- Upper end of a robot's left lower leg. Datum: foot drive's axis; X down the leg, Y rearward, Z outward.
- Foot drive, output face at z = -34: 36 × 5 mm output bearing and 50 mm gear ring, to be held concentric; eight M3 × 40 on 44 mm; 62 mm motor housing from z = 3.5 outward.
- Hock at (-51, -50): 15 mm pin with a flat, fixed to this part; bush flanges 26 mm apart.
- Carbon tube, 30 mm outside, on the X axis from x = 41; 3 mm cross hole at x = 60.
- Heel leaf spring, 48 mm wide, pointing up and forward (-X, -Y) at 152 degrees to the tube. Its seat is 24 mm behind the axis and 24 to 70 mm along; M5 screws at 33 and 61, 16 each side.
- Landing: 2.1 kN at the hock, 142 N m at the spring, 136 N m in the tube.
- 10 a year.

Four loads meet within 80 mm: drive, hock, spring and tube. Separate brackets for spring and tube would need joints that each carry over 100 N m, so I mill one piece from 7075-T6.

It is also the gear housing. A 60 mm barrel has the bearing and gear ring seats bored on one axis and leaves 5 mm of wall round the ring. The M3 screws run through it and clamp the whole drive.

The spring sits on a block 48 mm wide and 16 thick. Its M5 threads are blind, 11 mm deep, so they don't break out at the back.

A 24 mm web ties barrel and spring block to the hock's lug. There, bosses 25.9 mm wide run on the flanges, and an M5 set screw holds the pin.

The tube's socket is 37 mm deep with a 2.7 mm wall. At its root it sees 136,000 / 2,136 = 64 MPa, low for this alloy.

The model, in FreeCAD:

```python
"""Left tarsus head. It is drawn as the right one, with Y to the front, and mirrored at the end, which turns Y rearward."""

import math
import FreeCAD as App
import Part
from FreeCAD import Vector

HOCK_ON_TARSUS = (-51, 50)  # hock from the foot drive
HEEL_TURN = 152  # heel spring against the tarsus tube, degrees
REAMED = 0.02  # dowel holes: under size to hold, over size to slip
TUBE_GLUE = 0.2
LEAD = 0.5  # lead-in chamfers
BLEND = 6  # milled inside corners
PILOT = 1.5  # depth of pilots on bearings and output flanges
PITCH = {5: 0.8}
CLEAR = {3: 3.4}

# foot drive, with the levels that follow from its stack: z from the output face
flange_t, cap_t = 4.5, 3.5
roller_od, roller_w, roller_pcd, disc_t = 36, 5, 30.5, 2
spline_d, spline_w, tie_pcd, tie_n, tie_m = 50, 6, 44, 8, 3
set_l, teeth_d, hub_h = 28.5, 35.56, 4
skirt, skirt_d = 2.5, 62
z_cap = flange_t + 0.5
z_bearing = z_cap + cap_t
z_house = z_bearing + PILOT
z_disc = z_bearing + roller_w
z_cup = z_disc + disc_t
z_spline = z_cup + set_l - spline_w - hub_h
z_motor = z_spline + spline_w
z_back = z_motor - skirt - 0.2

FORK_IN = 14
LUG_W, LUG_R, LUG_BOSS, LUG_PLAY = 24, 18, 23, 0.05
PIN_D = 15
PIVOT_BUSH = (17, 9, 23, 1)
PIN_SCREW = (5, 10)
HOCK_SCREW_TURN = 50
TUBE_PIN = (3, 8)  # a dowel clocks each fitting on its tube
SOCKET_PIN = 60
SPRING_W = 48
TARSUS_TUBE = (30, 27)
FOOT_FACE, FOOT_BARREL_R = -34, 30
HEEL_SPRING = (24, 178)
HEEL_SEAT = 24
HEEL_ROOT = 46
HEEL_BLOCK = 16
HEEL_ROOT_HOLES = [(x, z) for x in (33, 61) for z in (-16, 16)]
HEEL_THREAD = 11  # depth of their blind threads in the block
SOCKET_D, SOCKET_ROOT, SOCKET_TUBE, SOCKET_TO = 36, 38, 41, 78

ORIGIN, X, Y, Z = Vector(0, 0, 0), Vector(1, 0, 0), Vector(0, 1, 0), Vector(0, 0, 1)
HOCK_TURN = math.degrees(math.atan2(HOCK_ON_TARSUS[1], HOCK_ON_TARSUS[0]))


def polar(radius, angles):
    return [(radius * math.cos(math.radians(a)), radius * math.sin(math.radians(a))) for a in angles]


def bolt_circle(pcd, count, start=0):
    return polar(pcd / 2, [start + k * 360 / count for k in range(count)])


def block(x0, x1, y0, y1, z0, z1):
    return Part.makeBox(x1 - x0, y1 - y0, z1 - z0, Vector(x0, y0, z0))


def belt(*wheels):
    """The outline of a belt drawn anticlockwise round circles (x, y, radius); radius 0 is a sharp corner."""
    normals = [math.atan2(b[1] - a[1], b[0] - a[0]) - math.acos((a[2] - b[2]) / math.dist(a[:2], b[:2]))
               for a, b in zip(wheels, wheels[1:] + wheels[:1])]
    on = lambda w, angle: Vector(w[0] + w[2] * math.cos(angle), w[1] + w[2] * math.sin(angle), 0)
    edges = []
    for k, wheel in enumerate(wheels):
        come, go = normals[k - 1], normals[k]
        if wheel[2]:
            middle = come + (go - come) % math.tau / 2
            edges.append(Part.Arc(on(wheel, come), on(wheel, middle), on(wheel, go)).toShape())
        edges.append(Part.LineSegment(on(wheel, go), on(wheels[(k + 1) % len(wheels)], go)).toShape())
    return Part.Face(Part.Wire(edges))


def blended(solid, radius=BLEND):
    """The solid with its sharp inside corners, where flats meet the round barrel, rounded for the cutter."""
    on_barrel = lambda v: abs(math.hypot(v.X, v.Y) - FOOT_BARREL_R) < 1e-4
    # the barrel's own seam lies at y = 0
    corners = [e for e in solid.Edges
               if isinstance(e.Curve, Part.Line) and all(on_barrel(v) for v in e.Vertexes) and abs(e.CenterOfMass.y) > 1]
    return solid.makeFillet(radius, corners)


def turn(*corners):
    """A round piece about Z, from the (r, z) corners of half its section."""
    points = [Vector(r, 0, z) for r, z in corners]
    return Part.Face(Part.makePolygon(points + points[:1])).revolve(ORIGIN, Z, 360)


def gear_seat():
    """What makes a link the housing of a drive: seats for output bearing and circular spline, the cup's room, screw holes."""
    shoulder, ledge = roller_pcd / 2 + 1.5, z_cup - 0.7
    room = max(shoulder, round(teeth_d / 2 + 1.2))
    seats = turn((0, z_house), (roller_od / 2 + LEAD, z_house), (roller_od / 2, z_house + LEAD), (roller_od / 2, z_disc), (shoulder, z_disc),
                 (shoulder, ledge), (room, ledge), (room, z_spline), (spline_d / 2, z_spline), (spline_d / 2, z_back - LEAD),
                 (spline_d / 2 + LEAD, z_back), (0, z_back))
    screws = [Part.makeCylinder(CLEAR[tie_m] / 2, z_spline - z_house, Vector(x, y, z_house))
              for x, y in bolt_circle(tie_pcd, tie_n, HOCK_TURN)]
    return [s.translated(Vector(0, 0, FOOT_FACE)) for s in [seats] + screws]


def make_right_tarsus_head():
    root, inner, step = (HEEL_SPRING[0], HEEL_SPRING[0] + HEEL_ROOT), FOOT_FACE + z_house, FOOT_FACE + z_back
    hock = Vector(*HOCK_ON_TARSUS, 0)
    corner = App.Rotation(Z, HEEL_TURN).multVec(Vector(root[1], HEEL_SEAT, 0))

    def seat(z0, z1):
        return block(root[0] - 16, root[1], HEEL_SEAT - HEEL_BLOCK, HEEL_SEAT, z0, z1).rotated(ORIGIN, Z, HEEL_TURN)

    def drum(z0, z1):
        return Part.makeCylinder(FOOT_BARREL_R, z1 - z0, Vector(0, 0, z0))

    def neck_block(z0, z1):
        return block(0, SOCKET_ROOT, -SOCKET_D / 2, SOCKET_D / 2, z0, z1)

    barrel = blended(drum(inner, step).fuse(seat(inner, step)).removeSplitter())
    low = -SOCKET_D / 2
    neck = blended(drum(low, step).multiFuse([seat(low, step), neck_block(low, step)]).removeSplitter())
    lug = belt((0, 0, HEEL_SEAT), (*HOCK_ON_TARSUS, LUG_R), (corner.x, corner.y, 0))
    lug = lug.extrude(Vector(0, 0, LUG_W)).translated(Vector(0, 0, -LUG_W / 2))
    web = blended(drum(-LUG_W / 2, LUG_W / 2).multiFuse([neck_block(-LUG_W / 2, LUG_W / 2), lug]).removeSplitter())
    spigot = Part.makeCylinder(SOCKET_D / 2 - 0.2, SOCKET_TO - SOCKET_ROOT, Vector(SOCKET_ROOT, 0, 0), X)

    # The faces that run on the bushes' flanges, chamfered to lead into the fork
    half = FORK_IN - PIVOT_BUSH[3] - LUG_PLAY
    boss = turn((0, -half), (LUG_BOSS / 2 - 0.4, -half), (LUG_BOSS / 2, -half + 0.4),
                (LUG_BOSS / 2, half - 0.4), (LUG_BOSS / 2 - 0.4, half), (0, half)).translated(hock)

    head = barrel.multiFuse([neck, seat(inner, SPRING_W / 2), neck_block(step, SOCKET_D / 2), web, spigot]).removeSplitter()
    head = head.cut(Part.makeCylinder((skirt_d + 1) / 2, SPRING_W / 2 - step, Vector(0, 0, step)))
    for cutter in gear_seat():
        head = head.cut(cutter)
    head = head.fuse(boss).removeSplitter()

    # the pin's bore, and its set screw's thread
    pin_bore = turn((0, -half), (PIN_D / 2 + LEAD, -half), (PIN_D / 2, -half + LEAD),
                    (PIN_D / 2, half - LEAD), (PIN_D / 2 + LEAD, half), (0, half)).translated(hock)
    pin_screw = Part.makeCylinder(PIN_SCREW[0] / 2, LUG_R + 1, hock, App.Rotation(Z, HOCK_SCREW_TURN).multVec(X))
    head = head.cut(pin_bore).cut(pin_screw)

    # A bore with a lead-in chamfer
    bore_r = (TARSUS_TUBE[0] + TUBE_GLUE) / 2
    tube_bore = turn((0, SOCKET_TUBE), (bore_r, SOCKET_TUBE), (bore_r, SOCKET_TO - LEAD), (bore_r + LEAD, SOCKET_TO), (0, SOCKET_TO))
    head = head.cut(tube_bore.rotated(ORIGIN, Y, 90))
    head = head.cut(Part.makeCylinder((TUBE_PIN[0] - REAMED) / 2, SOCKET_D / 2, Vector(SOCKET_PIN, 0, 0)))

    # Blind threads, with the core hole two pitches deeper
    m = 5
    for x, z in HEEL_ROOT_HOLES:
        mouth = Vector(x, HEEL_SEAT, z)
        thread = Part.makeCylinder(m / 2, HEEL_THREAD, mouth, -Y)
        core = Part.makeCylinder(round(m - PITCH[m], 1) / 2, HEEL_THREAD + 2 * PITCH[m], mouth, -Y)
        for hole in (thread, core):
            head = head.cut(hole.rotated(ORIGIN, Z, HEEL_TURN))
    return head.removeSplitter()


result = make_right_tarsus_head().mirror(ORIGIN, Y)
Part.show(result)
```
